- Upper shell of a hand-held robot control, used indoors. 300 a year; a tool may cost up to 8,000 euros.
- Datum: underside of the closed control, middle of its plug end; y runs away from the plug.
- It meets the lower shell at z = 13. The shared outline has corners at (±38, 0), (±34, 74), (±50, 96) and (±46, 184), rounded 12 mm.
- A circuit board's top is at z = 9.6. Four 2.9 mm tapping screws come up through it at (±23, 13) and (±23, 172), reaching z = 18.5.
- A cable socket, 31 mm wide, stands on the board from y = 5 to 17, up to z = 22.6. It must not lift when the cable is pulled. Its metal shell and two screw posts, 30.5 mm across in all, pass through the end wall between z = 12.1 and 20.1.
- Display: a raised front of 57.4 x 43.4 mm, 2 mm high, centred at y = 140; its module, 68 x 50 x 4 mm, glues on from inside.
- Keypad: adhesive sheet 54 x 92 x 0.6 mm, centred at y = 66, with a flat tail passing inside.

Bosses, ribs, window and recess all belong to one thin shell, so I mould it in ABS and accept the tool. Walls are 2.5 mm, with 1.5 degrees of draft from the seam. The shell rises to z = 30, and a 5.5 mm bevel with blended edges eases the grip.

Four 6 mm bosses reach down to the board and clamp it when the screws are tightened. Their holes taper from 2.4 to 2 mm, and each screw reaches 8.9 mm into them. The wall round each hole grows from 1.8 mm at the board to 2.2 mm at the face. That is about 90% of the face's 2.5 mm, where 60% is the usual limit, so faint sink marks must be expected over the four bosses. A 2.9 mm screw needs a boss of this size, so the face gets a spark-eroded texture to make them less visible.

Two ribs, 1.4 mm thick, end on top of the cable socket and hold it down. The notch for the socket widens towards the seam, so the tool can open without a slide.

The keypad's sheet lies flush in a 0.6 mm recess with 0.5 mm of room all round. Its tail passes through a 24 x 4 mm slot. The display shows through a 58 x 44 mm window. Straight sides would give the tool's core no draft to draw out of window and slot, so both widen inwards from these sizes at 1 degree. Over the 2.5 mm wall the window grows by 0.09 mm each way, which still leaves the display's module 3 mm to glue on along its narrowest edges.

The part in CadQuery (millimetres):

```python
"""Pendant top."""

import math
import cadquery as cq

SIDES = (-1, 1)
BOARD_T = 1.6
SOCKET_CUTOUT = (19, 11)
DSUB_FLANGE = 31
DSUB_FACE = 5
PENDANT_SEAM, PENDANT_H, PENDANT_WALL = 13, 30, 2.5
PENDANT_OUTLINE, PENDANT_CORNER, PENDANT_BEVEL, PENDANT_BLEND = [(38, 0), (34, 74), (50, 96), (46, 184)], 12, 5.5, 2
SCREEN_Y = 140
SCREEN = (58, 44)
KEYPAD_Y = 66
KEYPAD = (54, 92)
PENDANT_BOARD_Z = 8
TAIL_SLOT = (24, 4)
PENDANT_DRAFT = 1.5
BOSS_DRAFT = 0.75
OPENING_DRAFT = 1  # window and tail slot widen inwards, the way the mould's core draws
PENDANT_BOSS_D = 6
PENDANT_PILOT = (2.4, 2)
NOTCH_FLARE = 0.6  # the sides of the socket's notch
SOCKET_DEPTH = 12
SOCKET_H = 13
SOCKET_RIB_SPAN = 16.4
SOCKET_RIB_T = 1.4
PENDANT_BOSSES = [(s * 23, y) for s in SIDES for y in (13, 172)]
DISPLAY, KEYS_AT = (0, SCREEN_Y, PENDANT_H), (0, KEYPAD_Y, PENDANT_H - 0.6)


def both_sides(half):
    """A symmetric outline from its right half."""
    return half + [(-x, y) for x, y in half[::-1]]


def pendant_body(inset):
    """The solid of the upper half, drafted from the seam."""
    points = [(x, y, PENDANT_SEAM) for x, y in both_sides(PENDANT_OUTLINE)]
    outline = cq.Wire.makePolygon(points, close=True)
    outline = outline.fillet2D(PENDANT_CORNER, outline.Vertices())
    if inset:
        outline = outline.offset2D(-inset)[0]
    return (
        cq.Workplane("XY", origin=(0, 0, PENDANT_SEAM))
        .newObject([outline])
        .toPending()
        .extrude(PENDANT_H - PENDANT_SEAM - inset, taper=PENDANT_DRAFT)
        .faces(">Z")
        .edges()
        .chamfer(PENDANT_BEVEL - (2 - math.sqrt(2)) * inset)
        .edges()
        .filter(lambda e: e.BoundingBox().zlen < 0.1 and e.Center().z > PENDANT_SEAM + 1)
        .fillet(PENDANT_BLEND)
    )


def pendant_hollow():
    """The room inside the half, with its notch for the socket."""
    half = DSUB_FLANGE / 2
    edge = PENDANT_BOARD_Z + BOARD_T + SOCKET_H / 2 + SOCKET_CUTOUT[1] / 2
    notch = (
        cq.Workplane("XZ")
        .polyline(both_sides([(half + NOTCH_FLARE, PENDANT_SEAM), (half, edge)]))
        .close()
        .extrude(2 * PENDANT_WALL, both=True)
    )
    return pendant_body(PENDANT_WALL).union(notch)


def cones(d0, d1, z, height):
    """A cone at each boss, standing on z."""
    cone = cq.Solid.makeCone(d0 / 2, d1 / 2, height)
    return (
        cq.Workplane("XY", origin=(0, 0, z))
        .pushPoints(PENDANT_BOSSES)
        .eachpoint(lambda loc: cone.moved(loc), True)
    )


foot = PENDANT_BOARD_Z + BOARD_T
floor = PENDANT_H - PENDANT_WALL
height = floor - foot
rib_end = foot + SOCKET_H

bosses = cones(PENDANT_BOSS_D, PENDANT_BOSS_D + 2 * height * math.tan(math.radians(BOSS_DRAFT)), foot, height)
pilots = cones(PENDANT_PILOT[0], PENDANT_PILOT[1], foot, height)
ribs = (
    cq.Workplane("XY", origin=(0, DSUB_FACE + SOCKET_DEPTH / 2, rib_end))
    .pushPoints([(s * SOCKET_RIB_SPAN / 2, 0) for s in SIDES])
    .rect(SOCKET_RIB_T, SOCKET_DEPTH)
    .extrude(floor - rib_end, taper=-BOSS_DRAFT)
)
keypad = cq.Workplane("XY", origin=KEYS_AT).box(KEYPAD[0] + 1, KEYPAD[1] + 1, 1, centered=(True, True, False))

part = pendant_body(0).cut(pendant_hollow()).union(bosses).union(ribs).cut(pilots).cut(keypad)
for place, size in ((DISPLAY, SCREEN), (KEYS_AT, TAIL_SLOT)):
    opening = (
        cq.Workplane(cq.Plane(origin=place, xDir=(1, 0, 0), normal=(0, 0, -1)))
        .rect(*size)
        .extrude(PENDANT_WALL, taper=-OPENING_DRAFT)
    )
    part = part.cut(opening)

result = part
```
